Two identical bearings carry the upright steering shaft of an uncrewed aeroplane's nose wheel. The shaft is ground steel of 7.95 mm diameter, turns ±30°, and stands 18 mm behind the face of a plywood frame. The bearings' mid-heights are 44 mm apart, and a clamped steering arm between them needs at least 25 mm of clear height. Each is held to the frame by two M4 bolts running fore and aft at its mid-height, 14 mm either side of the shaft. On landing, the lower bearing takes 420 N rearwards, and a 14 mm steel boss pushes up on its underside with 60 N. Grass, dust and water get in, and nobody will oil it. The yearly need is 24.

Slow, part-turn motion in dirt without oil points to a plain plastic bearing. Ball bearings would need seals and a housing. Acetal slides well on ground steel and hardly swells in water, and at 24 a year it is milled from bar.

Each block is 42 × 26 × 14 mm. With the 8.1 mm bore chamfered by 0.5 mm at both ends, 13 mm of length carries the shaft: 420/(7.95 × 13) = 4 MPa, which is modest for acetal. The underside serves as the thrust face at about 1 MPa, so no separate washer is needed.

The bore sits 18 mm from the flat face that bolts to the frame, and 8 mm from the back. Two 4.5 mm cross holes take the bolts and leave over 7 mm of material beside the bore. At 14 mm high, the blocks leave 30 mm between them for the arm. They are symmetric top to bottom, so either one fits either place.

The model, in build123d:

```python
"""Steering block."""

from build123d import *

LEAD_IN = 0.5  # chamfer of bores and shaft ends
CLEAR = {3: 3.4, 4: 4.5, 5: 5.5, 6: 6.6}  # ISO 273 clearance holes
NOSE_FRAME = (117, 122)
STEER_Y = 140
BLOCK = (42, 26, 14)
BLOCK_BOLT_X = 14
BLOCK_BORE = 8.1
SIDES = (1, -1)  # left, right
UP = (Align.CENTER, Align.CENTER, Align.MIN)
CUT = Mode.SUBTRACT


def peg(d, start, end, mode=Mode.ADD):
    """A round boss, or a hole, from one point to another."""
    run = Vector(end) - Vector(start)
    with Locations(Plane(start, z_dir=run)):
        Cylinder(d / 2, run.length, align=UP, mode=mode)


def outline(corners, plane=Plane.XY):
    """A polygon whose corners may carry a radius as their third number."""
    area = sum(a[0] * b[1] - a[1] * b[0] for a, b in zip(corners, [*corners[1:], corners[0]]))
    with BuildSketch(plane) as sketch:
        Polygon(*[c[:2] for c in corners][::1 if area > 0 else -1], align=None)
        for corner in corners:
            if len(corner) > 2:
                fillet(sketch.vertices().sort_by_distance((*corner[:2], 0))[0], corner[2])
    return sketch.sketch


def both_sides(half):
    """The corners of one half, and their mirror images."""
    return [*half, *[(-c[0], *c[1:]) for c in reversed(half)]]


def block_plan():
    front = NOSE_FRAME[1] - STEER_Y
    return outline(both_sides([(BLOCK[0] / 2, front, 1), (BLOCK[0] / 2, front + BLOCK[1], 2)]))


with BuildPart() as block:
    extrude(block_plan(), BLOCK[2])
    Hole(BLOCK_BORE / 2)
    chamfer(block.edges(Select.LAST).filter_by(GeomType.CIRCLE), LEAD_IN)
    for s in SIDES:
        peg(CLEAR[4], (s * BLOCK_BOLT_X, -BLOCK[1], BLOCK[2] / 2), (s * BLOCK_BOLT_X, BLOCK[1], BLOCK[2] / 2), CUT)

result = block.part
```
